The turning spindle of a robot's gripper runs in a pair of ball bearings. This part closes the housing from below and holds the bearings' outer rings. Heights count down from the lower face of the bearing pair.

- The housing's bore is 35 mm and ends at 2 mm. Its end face is 60 mm across, with three M4 threads, 9 mm deep, on a 49 mm circle at 60°, 180° and 300°.
- The outer rings must be clamped firmly against a shoulder above them, whatever the tolerances. The inner rings and seals turn or flex and must not be touched inside a diameter of 30 mm.
- The spindle passes through at 21 mm diameter. Its 40 mm flange starts at 9 mm.
- For setting the axis' zero, a 4 mm gauge pin comes up through that flange, 15.75 mm from the axis at 0°.
- Gripper and load pull down with up to 200 N.
- 100 a year.

To clamp the rings for certain, the cap must touch the bearings before it touches the housing. Its spigot is 2.5 mm high where the housing leaves 2, so 0.5 mm stays open between the faces and all the screws' force goes to the rings.

The spigot is 34.96 mm across. Its face is relieved by 1 mm inside a diameter of 30, so it bears on the outer ring only. The 22 mm bore clears the spindle by 0.5 mm all round, which keeps most dust out without rubbing.

The plate is 5 mm thick and 60 across, to match the housing. An M4 x 12 screw then has 6.5 mm in the thread, and the flange below stays 1.5 mm clear. The gauge pin's hole runs right through; it just breaks the spigot's edge, but the plate below guides the pin.

It is turned from 6061, spigot and bore in one chucking, then drilled in a jig and anodised. The gauge pin's hole is drilled 3.8 mm and reamed to 4 H7 from the plate's side after anodising, since a drilled hole would be too loose for the pin and the anodic layer would narrow a finished one.

The model, in CadQuery:

```python
"""Bearing cap. At the fourth axis' zero the gauge pin passes up through the tool flange into it.
z points up; the bearings' lower face, from which the brief counts down, lies at z = -64."""

import cadquery as cq

CLEAR = {3: 3.4, 4: 4.5, 5: 5.5, 6: 6.6, 16: 17.5}
SLIP = 0.04  # play of a pilot, off the shaft
LEAD = 0.5  # lead-in chamfer
ZERO_PIN = 4  # a gauge pin in two reamed holes sets each axis' encoder
PLATFORM_HUB = 60
BEARING, LIP_D = (17, 35, 10), 30  # 7003, a pair back to back, preloaded by a nut on the spindle
BEARING_Z = -64
SWIVEL_PCD = 49
SWIVEL_SPIGOT = 2
CAP_T, CAP_BORE, CAP_GAP = 5, 22, 0.5  # the cap bears on the outer rings, and stands off the housing by this gap
TOOL_FLANGE_PCD = 31.5


def half_section(points):
    """A turned outline through (diameter, z)."""
    return cq.Workplane("XZ").polyline([(d / 2, z) for d, z in points]).close()


SWIVEL_END = BEARING_Z - SWIVEL_SPIGOT
CAP_FACE = SWIVEL_END - CAP_GAP
CAP_Z = CAP_FACE - CAP_T
CAP_OUTSIDE = [(BEARING[1] - 1, BEARING_Z), (BEARING[1] - SLIP, BEARING_Z - LEAD), (BEARING[1] - SLIP, CAP_FACE), (PLATFORM_HUB, CAP_FACE), (PLATFORM_HUB, CAP_Z)]
CAP_INSIDE = [(LIP_D, BEARING_Z), (LIP_D, BEARING_Z - 1), (CAP_BORE, BEARING_Z - 1), (CAP_BORE, CAP_Z)]

cap = half_section(CAP_OUTSIDE + CAP_INSIDE[::-1]).revolve(360, (0, 0), (0, 1))
cap = cap.cut(
    cq.Workplane("XY", origin=(0, 0, CAP_FACE))
    .polarArray(SWIVEL_PCD / 2, 60, 360, 3)
    .circle(CLEAR[4] / 2)
    .extrude(-CAP_T)
)
cap = cap.cut(
    cq.Workplane("XY", origin=(TOOL_FLANGE_PCD / 2, 0, BEARING_Z))
    .circle(ZERO_PIN / 2)
    .extrude(CAP_Z - BEARING_Z)
)

result = cap
```
